The cap closes the encoder at the rear of a motor to IP65, against oil and washing. Distances run rearward from the cover's face, heights up from the axis.

- Cover: cross-shaped outline within the motor's 90 mm square, with its own edge 1.4 inside that; its recess has walls on the diagonals, usable for centring, at radius 39.53 at the face and 39.37 at 3.5 deep, and ribs there from 4.5 deep. Four M3 screws at (±32.5, ±16.5), each in a brass sleeve 5 mm across and 4.3 long, with a flange 6 mm across and 0.5 thick under the screw's head and a 1 mm O-ring round its foot.
- Rubber ring, 1.3 wide and 3 high, its middle 2.4 inside the motor's 90 mm outline; squeeze 0.7.
- Inside: a 53 mm circuit board, with cable to 25.3.
- Connector on top, centred at 18.3: 36 x 17.5 mm plate, underside 40.3 high, 12 mm body; 2.5 x 10 mm tapping screws through the plate's 2.5 mm, 15 each side, 5.5 fore and aft. Its 1 mm gasket, 38 x 18.5 mm, is squeezed to 0.8.
- Depth up to 32 mm; 30,000 a year.

A closed, oil-proof shell with a port in its side suits moulding. PA6 with 30 % glass resists oil and heat and keeps the rim stiff between its screws. One slide forms the port and its screw holes.

The main wall is 2.2 mm and the depth 28.3 mm, which clears the cable loop. A groove 2 mm wide and 2.3 mm deep takes the 3 mm ring and gives the 0.7 mm squeeze. Four tabs reach into the cover's recess and centre the cap with 0.14 mm of play at their tips.

The brass sleeves take the screws' force, as plastic alone would creep and let the seal relax. A small recess round each holds its O-ring.

On top, a flat pad stands 39.5 mm high. Collars of 0.8 mm round the connector's screws stop its gasket at the right squeeze, and the screw holes are blind, so no water can follow the threads. The gasket's front edge is at 9.05 mm, so a rim 9.3 mm long, which stands above the pad, would run 0.25 mm into it; the rim therefore ends at 8.5 mm and clears the gasket by 0.55 mm, which leaves room for the tolerance of a cut gasket.

The model, in build123d:

```python
"""Encoder cap. Z is the motor's axis, with 0 at the cover's face; the cap runs rearward toward -Z, and +Y is up."""

from math import cos, pi, radians, sin, tan
from build123d import *

def polar(r, *angles):
    return [(r * cos(radians(a)), r * sin(radians(a))) for a in angles]


def every(count, first=0):
    return [first + k * 360 / count for k in range(count)]


def corners(x, y):
    return [(x, y), (-x, y), (-x, -y), (x, -y)]


HALF, RELIEF, RELIEF_R, EDGE_R = 45, 29.5, 6, 3  # a square whose corners are relieved for the mounting bolts
CAP_LEN = 28.3
SQUEEZED = 0.8
DRAFT = 1
CORE_DRAFT = 2.2
RIB = 2.4
CAP_WALL, RIM_INSET, RIM_CROWN, RIM_LEN = 2.2, 0.5, 3.8, 8.5  # the rim ends 0.55 short of the connector's gasket
RIM_W = 4.5
CAP_GROOVE_INSET = 2.4
CAP_GROOVE = (2, 2.3)
CAP_HALF, CAP_FLAT, CAP_BOSS_R, CAP_SCREWS = 37, 16.5, 4.5, corners(32.5, 16.5)
CAP_SEAT, CAP_COUNTERBORE, CAP_TAB_R, CAP_TAB_W, CAP_TAB_LEN = -4.3, 6.3, 39.4, 2, 3.5
PAD_HALF, PAD_Y, PAD_T, PORT_Z, PORT_D = 19, 39.5, 2.6, -18.3, 13
PORT_RIB, PORT_HOLE_DEPTH, PORT_COLLAR_R = (12.3, 30.8), 7.3, 1.9  # the inner corner of the ribs that take the receptacle's screws
PORT_SCREWS = corners(15, 5.5)
SLEEVE_D = 5
O_RING_SEAT = (7.6, 0.75)


def level(z):
    return Plane.XY.offset(z)


def outline(inset=0.0, z=0.0):
    """The body's section, drawn in by inset all round."""
    a, b = HALF - inset, RELIEF - inset
    with BuildSketch(level(z)) as section:
        Rectangle(2 * a, 2 * b)
        Rectangle(2 * b, 2 * a)
        fillet([v for v in section.vertices() if max(abs(v.X), abs(v.Y)) < a - 1], RELIEF_R + inset)
        fillet([v for v in section.vertices() if abs(abs(v.X) + abs(v.Y) - a - b) < 0.01], max(EDGE_R - inset, 1.5))
    return section.sketch


def turned(profile, mode=Mode.ADD, spots=((0, 0),)):
    """Revolves a half section of (radius, z) about Z at each spot."""
    solid = Solid.revolve(Face(Wire.make_polygon([(r, 0, z) for r, z in profile])), 360, Axis.Z)
    add([solid.moved(Location((x, y, 0))) for x, y in spots], mode=mode)


def boss(spots, r, root, tip, draft, mode=Mode.ADD):
    """Round bosses or core pins, of radius r at the root, that taper toward the tip."""
    turned([(0, root), (r, root), (r - abs(tip - root) * tan(radians(draft)), tip), (0, tip)], mode, spots)


def holes(spots, d, mouth, end):
    boss(spots, d / 2, mouth, end, 0, Mode.SUBTRACT)


def ribs(angles, inner, outer, root, tip, width=RIB, draft=CORE_DRAFT, mode=Mode.ADD):
    """Radial ribs, as wide as width at the root."""
    with BuildSketch(level(root)) as plan:
        for a in angles:
            with Locations(*polar((inner + outer) / 2, a)):
                Rectangle(outer - inner, width, rotation=a)
    drafted(plan.sketch, tip - root, draft, mode)


def drafted(sketch, amount, draft, mode=Mode.ADD):
    """Extrudes along Z, narrowing by draft."""
    extrude([face if face.normal_at().Z * amount > 0 else -face for face in sketch.faces()], abs(amount), taper=draft, mode=mode)


def cap_section(z, wall=0.0):
    """The octagon behind the cap's rim; with wall, the room in it."""
    grow = (z + CAP_LEN) * tan(radians(DRAFT)) - wall
    half, flat = CAP_HALF + grow, CAP_FLAT + grow * tan(pi / 8)
    with BuildSketch(level(z)) as section:
        Rectangle(2 * half, 2 * half)
        chamfer(section.vertices(), half - flat)
        fillet(section.vertices(), 2 if wall else 3)
    return section.sketch


def gasket_band(width):
    with BuildSketch() as band:
        add(outline(CAP_GROOVE_INSET - width / 2))
        add(outline(CAP_GROOVE_INSET + width / 2), mode=Mode.SUBTRACT)
    return band.sketch


hollow = CAP_WALL - RIM_LEN
with BuildPart() as cap:
    loft([outline(RIM_INSET), outline(0, -RIM_CROWN)], ruled=True)
    drafted(outline(0, -RIM_CROWN), RIM_CROWN - RIM_LEN, DRAFT)
    drafted(cap_section(-RIM_LEN), RIM_LEN - CAP_LEN, DRAFT)
    with BuildSketch(level(-RIM_LEN)):
        Rectangle(2 * PAD_HALF + 0.7, PAD_Y, align=(Align.CENTER, Align.MIN))
    with BuildSketch(level(-CAP_LEN)):
        Rectangle(2 * PAD_HALF, PAD_Y, align=(Align.CENTER, Align.MIN))
    loft(ruled=True)
    boss(CAP_SCREWS, CAP_BOSS_R + 0.5, -RIM_LEN, -CAP_LEN, DRAFT)
    with BuildPart(mode=Mode.SUBTRACT):
        drafted(outline(RIM_W), hollow, DRAFT / 2 + 0.1)
        drafted(cap_section(0, CAP_WALL), CAP_WALL - CAP_LEN, DRAFT)
        with BuildSketch(mode=Mode.PRIVATE) as under_pad:
            RectangleRounded(2 * (PAD_HALF - CAP_WALL) + 1, PAD_Y - PAD_T + 0.5, 1.5, align=(Align.CENTER, Align.MIN))
        drafted(under_pad.sketch, CAP_WALL - CAP_LEN, DRAFT)
        boss(CAP_SCREWS, CAP_BOSS_R + 0.4, -CAP_LEN, 0, DRAFT / 2 + 0.1, Mode.SUBTRACT)
        with BuildSketch(level(-CAP_LEN), mode=Mode.PRIVATE) as screw_ribs:
            with Locations(*[(side * (PORT_RIB[0] + 7), PORT_RIB[1] + 7) for side in (-1, 1)]):
                RectangleRounded(14, 14, 1.5)
        drafted(screw_ribs.sketch, CAP_LEN + hollow, DRAFT / 2 + 0.1, Mode.SUBTRACT)
    # tabs that centre the cap in the cover, the gasket's groove, and the seats of sleeves and O-rings
    ribs(every(4, 45), CAP_TAB_R - 3, CAP_TAB_R, hollow, CAP_TAB_LEN, CAP_TAB_W, DRAFT)
    ribs(every(4, 45), CAP_TAB_R - 1, CAP_TAB_R + 1, hollow, 0, CAP_TAB_W, DRAFT)
    extrude(gasket_band(CAP_GROOVE[0]), -CAP_GROOVE[1], mode=Mode.SUBTRACT)
    boss(CAP_SCREWS, CAP_COUNTERBORE / 2 + 0.25, -CAP_LEN, CAP_SEAT, DRAFT / 2 + 0.1, Mode.SUBTRACT)
    holes(CAP_SCREWS, SLEEVE_D - 0.06, 0, CAP_SEAT)
    holes(CAP_SCREWS, O_RING_SEAT[0], 0, -O_RING_SEAT[1])
    # the port, collars that limit its gasket's squeeze, and blind screw holes with a core between them
    pad = Plane(origin=(0, PAD_Y + SQUEEZED, PORT_Z), x_dir=(1, 0, 0), z_dir=(0, -1, 0))
    with BuildSketch(pad):
        with Locations(*PORT_SCREWS):
            Circle(PORT_COLLAR_R)
    extrude(amount=SQUEEZED + 0.5)
    with BuildSketch(pad):
        Circle(PORT_D / 2 + 0.1)
        with Locations(*PORT_SCREWS):
            Circle(1.1)
        with GridLocations(2 * PORT_SCREWS[0][0], 0, 2, 1):
            SlotOverall(5.6, 2.4, rotation=90)
    extrude(amount=SQUEEZED + PORT_HOLE_DEPTH, taper=DRAFT / 2 + 0.1, mode=Mode.SUBTRACT)

result = cap.part
```
